This is the bowl of a lidded braiser pan. It holds the food and carries every other piece. Heights are from the hob, radii from the pan's axis.

- Hold 2.4 litres or more, with a near-flat floor at least 160 mm across. Weigh 1.2 kg at most.
- Stand steadily on flat glass, on 180 to 210 mm zones.
- Grip a magnetic steel disc flush in the underside: 184 mm across, 0.5 mm thick, bore 28 mm. It has 162 holes of 4 mm in six even rings, at 24 to 84 mm radius. The steel within 1.2 mm of every edge is raised 0.7 mm.
- Take four 5.2 mm rivets square to the wall, 42.5 mm up, 24° either side of each handle's middle; the two handles face each other across the pan. Each pulls with 400 N and lifts with 50 N.
- Admit a lid skirt of 129 mm radius, 5.5 mm deep, narrowing 0.15 mm per mm.
- Serve at 180 °C in the oven. 50,000 a year.

The bowl must spread heat, stay light and lock a steel disc without fasteners. Aluminium 3003 does all three, since it is soft enough to flow round the disc. It is cold forged from a rolled circle, so the wall opens upward inside and out.

The mouth is 260 mm across, which gives the skirt 1 mm a side, and the wall below it follows the skirt's taper. At 64 mm high the bowl holds 2.73 litres. The floor is 180 mm across and the base 4.5 mm thick, disc included.

The pan stands on a flat ring from 93 to 97 mm radius. Within it the underside is hollow by 0.8 mm, so that heating does not make it bulge and spin.

Aluminium fills each hole of the disc and ends in a 5.2 mm head, which laps the steel by 0.6 mm. The head stops 0.15 mm short of the underside, clear of the hob. The wall is about 3.9 mm thick at the rivets, and a thicker band stiffens the rim.

CAD program (CadQuery, mm):

```python
"""Body."""

from math import asin, degrees, radians, tan
import cadquery as cq

mouth_r, pan_h = 130, 64
rim_r, rim_h, rim_step, rim_round = 134.5, 6.5, 1, 1  # the thick band under the rim
rim_draft = 3
mouth_flare = 0.15  # slope of the wall inside the mouth, which the lid's skirt follows
step_r, step_h, step_edge, step_round = 100.5, 2, 0.5, 1  # the low step that the pan stands on
hob_r, base_t = 97, 4.5
ring_r, hollow = 93, 0.8  # the pan stands on the flat ring from ring_r to hob_r; inside it the base is hollow
outer_wall = [(step_r, step_h), (112.5, 10), (122, 22), (129.5, 40), (132.5, pan_h - rim_h - rim_step)]
inner_wall = [(90, base_t), (109, 12), (118.5, 23), (125.5, 40), (mouth_r, pan_h)]
disc_d, disc_bore, disc_t = 184, 28, 0.5
lock_d, lock_pitch, lock_rings = 4, 12, range(2, 8)  # ring k lies k pitches from the axis and has 6 k holes
edge_sink, edge_w = 0.7, 1.2  # depth and width of a sunk edge
bead_w, bead_sink = 0.6, 0.15  # the aluminium over it, levelled short of the hob face
rivet_angle, rivet_z = 24, 42.5
side_hole_d = 5.2
hollow_r = (ring_r**2 + hollow**2) / (2 * hollow)
ORIGIN, Y_AXIS, Z_AXIS = (0, 0, 0), (0, 1, 0), (0, 0, 1)


def on_dome(r, turn=0):
    """A place on the hollow hob face, r from the axis: z is square to it, x points to the rim."""
    return (
        cq.Location(ORIGIN, Z_AXIS, turn)
        * cq.Location((0, 0, hollow - hollow_r))
        * cq.Location(ORIGIN, Y_AXIS, degrees(asin(r / hollow_r)))
        * cq.Location((0, 0, hollow_r))
    )


def part_way(height, goal):
    """The fraction of a wall's length at which a rising height reaches the goal."""
    low, high = 0.0, 1.0
    for _ in range(40):
        mid = (low + high) / 2
        if height(mid) < goal:
            low = mid
        else:
            high = mid
    return low


outside = cq.Edge.makeSpline([cq.Vector(*p) for p in outer_wall])
inside = cq.Edge.makeSpline(
    [cq.Vector(*p) for p in inner_wall],
    tangents=[cq.Vector(1, 0), cq.Vector(mouth_flare, 1)],
)
rivet_at = part_way(lambda d: outside.positionAt(d).y, rivet_z)
wall_spot = outside.positionAt(rivet_at)
wall_lean = degrees(asin(outside.tangentAt(rivet_at).x))
wall_t = inside.distance(cq.Vertex.makeVertex(*wall_spot.toTuple()))
seat = (
    cq.Location(ORIGIN, Z_AXIS, rivet_angle)
    * cq.Location((wall_spot.x, 0, rivet_z))
    * cq.Location(ORIGIN, Y_AXIS, 90 + wall_lean)
)
seats = [cq.Location(ORIGIN, Z_AXIS, turn) * seat for turn in (0, -2 * rivet_angle, 180, 180 - 2 * rivet_angle)]
locks = [on_dome(k * lock_pitch, 60 * n / k) for k in lock_rings for n in range(6 * k)]
disc_edges = [(d / 2, on_dome(d / 2).toTuple()[0][2], inward) for d, inward in ((disc_bore, 1), (disc_d, -1))]


def at_places(shape, places, lift=0):
    """Copies of a shape at the places, each raised by lift along the place's own z."""
    spots = [place * cq.Location((0, 0, lift)) for place in places]
    return cq.Workplane("XY").pushPoints(spots).eachpoint(lambda loc: shape.moved(loc))


def bowl():
    """The body's form, without its holes, the hollow and the disc's bed."""
    middle = (0, hollow + base_t)
    foot_corner = (step_r - 0.1, step_edge)
    rim_corner = (rim_r - rim_h * tan(radians(rim_draft)), pan_h - rim_h)
    floor = cq.Edge.makeTangentArc(cq.Vector(*middle), cq.Vector(1, 0), cq.Vector(*inner_wall[0]))

    # the wall inside ends where the round of the mouth begins
    round_at = part_way(
        lambda d: inside.positionAt(d).y - rim_round * inside.tangentAt(d).x,
        pan_h - rim_round,
    )
    wall = inside.trim(inside.paramAt(0), inside.paramAt(round_at))
    wall_end, wall_dir = wall.endPoint(), wall.tangentAt(1)
    lip = (wall_end.x + rim_round * wall_dir.y, pan_h)
    mouth = cq.Edge.makeTangentArc(wall_end, wall_dir, cq.Vector(*lip))

    rim = cq.Wire.makePolygon([cq.Vector(*p) for p in (lip, (rim_r, pan_h), rim_corner, outer_wall[-1])])
    foot = cq.Wire.makePolygon([cq.Vector(*p) for p in (outer_wall[0], foot_corner, (hob_r, 0), (0, 0), middle)])
    outline = cq.Wire.assembleEdges([floor, wall, mouth, *rim.Edges(), outside, *foot.Edges()])
    profile = (
        cq.Sketch()
        .face(outline)
        .vertices(cq.selectors.NearestToPointSelector((rim_r, pan_h, 0)))
        .fillet(rim_round)
        .reset()
        .vertices(cq.selectors.NearestToPointSelector((*rim_corner, 0)))
        .fillet(rim_round)
        .reset()
        .vertices(cq.selectors.NearestToPointSelector((*foot_corner, 0)))
        .fillet(step_round)
        .reset()
    )
    return cq.Workplane("XZ").placeSketch(profile).revolve()


def hob_ball(lift=0):
    """The ball on which the hollow hob face lies, or a face lift above it."""
    return cq.Workplane("YZ", origin=(0, 0, hollow - hollow_r)).sphere(hollow_r + lift)


def under_disc(lift):
    """All that lies under the induction disc's face that is lift above the hob face."""
    flank = 1.5 * edge_sink  # at 45 degrees, and on into the face
    room = (
        cq.Workplane("XY", origin=(0, 0, -base_t))
        .circle(disc_d / 2)
        .circle(disc_bore / 2)
        .extrude(2 * base_t)
        .intersect(hob_ball(lift))
    )
    for r, z, inward in disc_edges:
        top = z + lift + edge_sink
        room = room.union(
            cq.Workplane("XZ")
            .polyline(
                [
                    (r, top),
                    (r + inward * edge_w, top),
                    (r + inward * (edge_w + flank), top - flank),
                    (r, top - flank),
                ]
            )
            .close()
            .revolve()
        )
    cone = cq.Solid.makeCone(lock_d / 2 + edge_w + flank, lock_d / 2 + edge_w, flank, cq.Vector(0, 0, -flank))
    return room.union(at_places(cone, locks, lift + edge_sink))


def disc_bed():
    """The room that disc and coining die take from the base. It leaves a head in each hole and a bead over each round edge."""
    head = (
        cq.Workplane("XY")
        .circle(lock_d / 2)
        .extrude(2 * disc_t)
        .union(cq.Workplane("XY").circle(lock_d / 2 + bead_w).extrude(bead_sink - edge_sink))
    )
    beads = (
        cq.Workplane("XZ")
        .pushPoints([(r, z + (bead_sink + edge_sink) / 2) for r, z, _ in disc_edges])
        .rect(2 * bead_w, edge_sink - bead_sink)
        .revolve()
    )
    return under_disc(disc_t).cut(at_places(head.val(), locks, edge_sink)).cut(beads)


side_hole = cq.Solid.makeCylinder(side_hole_d / 2, 3 * wall_t, cq.Vector(0, 0, -1.5 * wall_t))

result = bowl().cut(hob_ball()).cut(disc_bed()).cut(at_places(side_hole, seats))
```
